A ratchet pawl in a hand lever needs a light push to drop into each tooth. About 3,000 tools are made a year, each with one such spring. Taking the pawl's pin as datum, the pawl's straight back lies 5 mm above it and should be pressed about 15 mm ahead of it. As a tooth passes, that spot rises 1.5 mm. The spring is fixed by one M3 screw, 13.6 mm behind the pin, to a downward-facing seat 7.6 mm above it. The seat runs from 6.6 to 17.8 mm behind the pin, in a slot 8.4 mm wide. The place is oiled and collects dust.

There are only 2.6 mm of height between the pawl's back and the seat, which leaves no room for a coil spring. A leaf fits, and needs one screw. It is cut from 0.4 mm spring steel, 7 mm wide to clear the slot, then bent and blackened.

The foot is 12 mm long, with a 3.4 mm hole for the screw. The arm is 21.4 mm long and leaves the foot at 6 degrees as fitted, so its tip lands on the pawl's back. It is bent about 3 degrees further when made, which is 1.1 mm at the tip. At 2.3 N/mm that presses with 2.6 N, enough to turn a small pawl.

With the tooth's 1.5 mm added, the arm bends 2.6 mm and sees about 700 MPa, which suits hardened strip. The bend has an inner radius of 2 mm, five thicknesses, so that the strip doesn't crack.

The part in CadQuery (millimetres):

```python
"""Drive leaf spring. A leaf spring: its foot lies on z = 0 along +x, its arm rises toward -x.

It is drawn upside down: z = 0 is the seat, z points down to the pawl, and -x is ahead.
The origin is at the bend, 5.6 mm behind the pawl's pin and 7.6 mm above it.
The arm is drawn as fitted, at 6 degrees; it is bent to about 9 when made.
"""

from math import cos, radians, sin, tan
import cadquery as cq


def polar(r, angle, about=(0, 0)):
    return about[0] + r * cos(radians(angle)), about[1] + r * sin(radians(angle))


FORK_SEAT = 22
PAWL_R = 41
PAWL_ANGLE = 20.5
PAWL_BOSS = 5
LEAF_T = 0.4
LEAF_W = 7
LEAF_RADIUS = 2
LEAF_FOOT = 12
LEAF_HOLE = 3.4
LEAF_SCREW = 8
DRIVE_BEND = 6
DRIVE_PIN = polar(PAWL_R, PAWL_ANGLE)
DRIVE_ARM = (FORK_SEAT - LEAF_T - DRIVE_PIN[1] - PAWL_BOSS) / sin(radians(DRIVE_BEND))

arm = DRIVE_ARM
angle = DRIVE_BEND

tip = polar(arm, 180 - angle)
inner_bend = (LEAF_T * tan(radians(angle / 2)), LEAF_T)

leaf = (
    cq.Workplane("XZ")
    .polyline([(LEAF_FOOT, 0), (LEAF_FOOT, LEAF_T), inner_bend,
               polar(LEAF_T, 90 - angle, tip), tip, (0, 0)])
    .close()
    .extrude(LEAF_W / 2, both=True)
)

# the bend, inside and outside
leaf = leaf.edges(cq.selectors.NearestToPointSelector((0, 0, 0))).fillet(LEAF_RADIUS + LEAF_T)
leaf = leaf.edges(cq.selectors.NearestToPointSelector((inner_bend[0], 0, inner_bend[1]))).fillet(LEAF_RADIUS)

# the screw hole in the foot
leaf = leaf.cut(cq.Workplane("XY").center(LEAF_SCREW, 0).circle(LEAF_HOLE / 2).extrude(LEAF_T))

result = leaf
```
